This is the core of a plastic blade for a counter-clockwise drone rotor, round which a second shot is moulded; it exists because the finished blade is too thick to mould solid without voids. From the fold pivot outward the finished blade is 9 mm thick at 50 mm, 8 at 200, 5.5 at 440 and 2.5 at 597, with a chord of 38, 77, 61 and 39 mm, a pitch of 7, 17, 10.5 and 8 degrees and a rise of 0.5, 8, 19 and 25 mm, and its root is 10 mm thick and 34 mm wide round a 17 mm press-fit bush. The blade pulls on that bush with 3 kN at 2100 rpm, the core must stay centred while the second shot flows round it, and 80,000 are needed a year.

Voids form where a thick section freezes from outside, so I split the thickness into layers that each cool quickly. The core is 4.4 mm thick near the root and 1.5 mm at 440 mm, which leaves about 2 to 2.3 mm of skin on each face. There it ends, because the blade beyond is thin enough for one shot.

At the root it is 5.4 mm thick and has its own hole for the bush, so core and skin both carry the pull. Together they have (34 - 17) x 10 = 170 mm² beside the bush, and 3 kN gives 18 MPa.

It is moulded in nylon with 30% glass, the same as the skin, so the two bond and shrink alike. The core spans only from 8 to 60% of the chord and leaves both edges to the skin.

Six round pips, 4 mm across, reach the finished surface on both faces. They touch the second mould and hold the core in the middle.

The model, in CadQuery:

```python
"""CCW spar."""

import math
import cadquery as cq

BLADE_ROOT_T = 10
BLADE_ROOT_W = 34
BLADE_BUSH_D = 17
BLADE_ROWS = [(20, 32, 9, 0, 0), (50, 38, 9, 7, 0.5), (90, 52, 8.5, 16, 2.5), (140, 68, 8.5, 19, 5), (200, 77, 8, 17, 8), (280, 74, 7.5, 14.5, 12),
              (360, 68, 6.5, 12, 15.5), (440, 61, 5.5, 10.5, 19), (520, 52, 4, 9, 22), (597, 39, 2.5, 8, 25)]
BLADE_EDGE, BLADE_HEEL, BLADE_ROOT_END = 1, 16.4, 32
BLADE_SKIN, SPAR_END, SPAR_PIP_D = 2.3, 440, 4  # the thick part is moulded in two shots, a spar and its skin, so that it has no voids
SPAR_THICK = (4.4, 4.4, 4, 3.9, 3.4, 2.9, 2.1, 1.5, 1.1, 1)
SPAR_ROWS = [(span, chord, thick, pitch, rise) for (span, chord, _, pitch, rise), thick in zip(BLADE_ROWS, SPAR_THICK)]


def polar(r, degrees):
    return r * math.cos(math.radians(degrees)), r * math.sin(math.radians(degrees))


AEROFOIL = [(0, 0), (0.08, 0.62), (0.25, 1), (0.6, 0.55), (1, 0)]  # share of the chord from the leading edge, share of the thickness
CAMBER = 0.035
SPAR_SECTION = [(0.08, 0), (0.25, 1), (0.42, 0.8), (0.6, 0)]


def blade_line(row, section, spin, face):
    """Points from the leading to the trailing edge on the upper (1) or lower (-1) face, or between them (0)."""
    span, chord, thick, pitch, rise = row
    camber = CAMBER * chord * min(pitch / 7, 1)
    points = []
    for u, t in section:
        y, z = polar((0.5 - u) * chord, pitch)
        points.append(cq.Vector(span, spin * y, rise + z + 4 * camber * u * (1 - u) + face * (BLADE_EDGE + (thick - BLADE_EDGE) * t) / 2))
    return points


def blade_body(rows, section, spin, skin=0):
    sections = []
    for row in rows:
        upper, lower = (cq.Edge.makeSpline(blade_line(row, section, spin, face), parameters=[u for u, _ in section]) for face in (1, -1))
        sections.append(cq.Wire.assembleEdges([
            upper,
            cq.Edge.makeLine(upper.endPoint(), lower.endPoint()),
            lower,
            cq.Edge.makeLine(lower.startPoint(), upper.startPoint()),
        ]))
    wing = cq.Workplane(obj=cq.Solid.makeLoft(sections))

    half = BLADE_ROOT_W / 2 - skin
    heel, end = skin - BLADE_HEEL, BLADE_ROOT_END - skin
    heel_y = math.sqrt(half**2 - heel**2)
    root = (
        cq.Workplane("XY")
        .moveTo(heel, -heel_y)
        .threePointArc(polar(half, 225), (0, -half))
        .lineTo(end, -half)
        .lineTo(end, half)
        .lineTo(0, half)
        .threePointArc(polar(half, 135), (heel, heel_y))
        .close()
        .extrude(BLADE_ROOT_T / 2 - skin, taper=2)
    )
    bush = cq.Workplane("XY").circle((BLADE_BUSH_D - 0.1) / 2).extrude(BLADE_ROOT_T, both=True)
    return wing.union(root).union(root.mirror("XY")).cut(bush)


def whole_blade(spin):
    return blade_body(BLADE_ROWS, AEROFOIL, spin)


def spar_room(spin):
    """Pips on both faces centre the spar in the second mould."""
    pips = []
    for row in SPAR_ROWS[2:8]:
        point = blade_line(row, SPAR_SECTION, spin, 0)[1]
        pips.append((point.x - 10, point.y))
    beyond = cq.Workplane("YZ", origin=(SPAR_END, 0, 0)).rect(200, 200).extrude(200)
    posts = cq.Workplane("XY", origin=(0, 0, -20)).pushPoints(pips).circle(SPAR_PIP_D / 2).extrude(70)
    return blade_body(SPAR_ROWS, SPAR_SECTION, spin, BLADE_SKIN).cut(beyond).union(posts)


spin = 1

result = whole_blade(spin).intersect(spar_room(spin))
```
